Argon enters our sputtering chamber through its floor, but must be released above a baffle plate, on the plasma's side. Design the pipe that carries it up.

Measure from the floor's inner face. The floor is 15 thick with an M8 × 1 thread right through; a gas fitting takes the lowest 6 of it. The chamber base is a well whose rim is 100 above the floor, and its wall is 13 from the pipe's axis. The baffle is fitted later and lies from 110 to 111.5, with a 9 mm hole for the pipe.

Argon flow is at most 30 sccm; venting nitrogen comes the same way, at up to about 2,500. The pipe works in high vacuum near plasma and is unscrewed now and then for cleaning. Yearly need: 150.

The pipe has to screw in at the bottom of a 100 mm well, so the spanner flats decide its shape. They are 8 mm across and lie 101.5 to 108.5 above the floor, just over the rim, where a spanner can swing.

The body is 10 mm across and shoulders on the floor. Above the flats it steps down to 8 mm, passes the baffle's 9 mm hole and ends 1 mm above the plate, with the mouth opened to 6 mm.

The M8 × 1 end is 8 mm long. With the fitting's 6 mm this leaves 1 mm between them in the 15 mm floor. A 2 mm relief lets the shoulder seat. The thread needs no seal, since a leak there only goes into the chamber.

It is turned from 304 bar, which bears plasma and scouring. The 4 mm bore is 120.5 mm long, about 30 diameters, so it is a deep-drilling job.

CAD program (build123d, mm):

```python
"""Gas riser."""

import math
from build123d import *

UP = (0, 0, 1)
REAR = (1, 0, 0)
LEFT = (0, 1, 0)
UNDER = (Align.CENTER, Align.CENTER, Align.MAX)
BOTH = (1, -1)
EDGE = 0.5  # the usual chamfer of turned pieces


def spot(x, y, z, way=UP):
    """A place whose z axis looks that way."""
    return Location(Plane((x, y, z), x_dir=LEFT if way[0] else REAR, z_dir=way))


COLLAR_H = 115
COLLAR_FLOOR = 15
BAFFLE_T = 1.5
BAFFLE_LIFT = 10
RISER_D = 8
RISER_BORE = 4
RISER_MOUTH = 6
RISER_L = COLLAR_H + BAFFLE_LIFT + BAFFLE_T + 1 - COLLAR_FLOOR
RISER_BODY, RISER_END, RISER_FLATS = 10, -8, (RISER_L - 11, RISER_L - 4)
RELIEF_W = 2
RELIEF_DEPTH = 0.8


def slab(x, y, z, mode=Mode.ADD):
    """A block between two values on each axis."""
    with Locations((sum(x) / 2, sum(y) / 2, sum(z) / 2)):
        Box(*(abs(b - a) for a, b in (x, y, z)), mode=mode)


def span(width):
    return -width / 2, width / 2


def countersink(places, mouth, bore, angle=90):
    with Locations(*places):
        Cone(bore / 2, mouth / 2, (mouth - bore) / 2 / math.tan(math.radians(angle / 2)), align=UNDER, mode=Mode.SUBTRACT)


def outline(points, plane=Plane.XY):
    """A polygon of (u, v), or (u, v, radius) where the corner is round."""
    with BuildSketch(plane) as sketch:
        area = sum(a[0] * b[1] - a[1] * b[0] for a, b in zip(points, [*points[1:], points[0]]))
        Polygon(*[p[:2] for p in points[::1 if area > 0 else -1]], align=None)
        for u, v, radius in (p for p in points if len(p) == 3):
            fillet(sketch.vertices().sort_by_distance((u, v, 0))[0], radius)
    return sketch.sketch


def turn(points, mode=Mode.ADD):
    """Revolves an outline of (radius, z) about z."""
    revolve(outline(points, Plane.XZ), axis=Axis.Z, mode=mode)


def threaded_end(d, end):
    """The outline of a fine thread under a shoulder at z = 0, from its relief to its tip."""
    r, root = d / 2, d / 2 - RELIEF_DEPTH
    return [(root, 0), (root, -RELIEF_W), (r, -RELIEF_W), (r, end + RELIEF_DEPTH), (root, end)]


bore, r, body, neck = RISER_BORE / 2, RISER_D / 2, RISER_BODY / 2, RISER_FLATS[1]
with BuildPart() as riser:
    turn([(bore, RISER_L), (r - EDGE, RISER_L), (r, RISER_L - EDGE), (r, neck), (body, neck), (body, 0), *threaded_end(RISER_D, RISER_END), (bore, RISER_END)])
    countersink([spot(0, 0, RISER_L)], RISER_MOUTH, RISER_BORE)
    for j in BOTH:
        slab(span(RISER_BODY), (j * r, j * body), RISER_FLATS, Mode.SUBTRACT)  # for an 8 spanner

result = riser.part
```
